A toothed belt turns round at the end of a linear actuator on a pulley with two 6202 bearings, and this part carries their inner rings, which stand still. Measured from the pulley's middle, the bearings lie from 7.5 to 18.5 mm on each side, and the arms of a fork from 21 to 43.5 mm; slots in the arms, 15.2 mm high, let the part slide 10 mm along the belt's pull, and it is pushed in through them from one side. Two M5 screws, 27 mm from the middle, must draw it away from the belt, and two M5 set screws, 37 mm from the middle, press on it the opposite way to lock it. Each bearing pulls with up to 936 N (500 N of belt tension and 436 N of thrust); the place is dry and covered, and 400 are made a year.

The part has to hold two bearings, slide for tension, and be pulled and locked by screws from one side. A plain round bar does this, and one diameter from end to end lets it pass through arms and bearings.

It is C45 bright bar, faced to 85 mm, so its ends lie 1 mm inside the fork, and ground to 14.99 mm. That slips into the bearings by hand, which is right here because the outer rings turn and the inner ones don't.

The belt bends it most between the bearings: 936 N x (27 - 13) mm = 13.1 N m, which gives 40 MPa in the full section, before any load from the locking screws.

Toward the ends, from 22 mm outward, a flat about 1 mm deep is milled on the side that faces the screws. The M5 threads start there and go right through. The set screws press on the same flats, so their marks stay below the round surface that slides in the slots.

The part in CadQuery (millimetres):

```python
"""Idler axle. The flats face the heads of the tension screws, which go through them."""

import cadquery as cq

TIGHT = 0.01
IDLER_BEARING = dict(bore=15, outside=35, width=11, split=21.4, seal=30.4, corner=0.6)
PULL_YS = (-27, 27)
AXLE_LENGTH, AXLE_CHAMFER, AXLE_FLAT, AXLE_FLAT_FROM = 85, 0.8, 6.5, 22

bar = IDLER_BEARING["bore"]
axle = (
    cq.Workplane("XY")
    .circle((bar - TIGHT) / 2)  # seat for 6202 under a turning outer ring, g6
    .extrude(AXLE_LENGTH / 2, both=True)
    .edges("%CIRCLE")
    .chamfer(AXLE_CHAMFER)
)

flat = (
    cq.Workplane("XY", origin=(0, AXLE_FLAT, AXLE_FLAT_FROM))
    .box(2 * bar, bar - AXLE_FLAT, AXLE_LENGTH - AXLE_FLAT_FROM, centered=(True, False, False))
)
axle = axle.cut(flat).cut(flat.mirror("XY"))

screws = (
    cq.Workplane("XZ", origin=(0, AXLE_FLAT, 0))
    .pushPoints([(0, z) for z in PULL_YS])
    .circle(5 / 2)
    .extrude(bar)
)
result = axle.cut(screws)
```
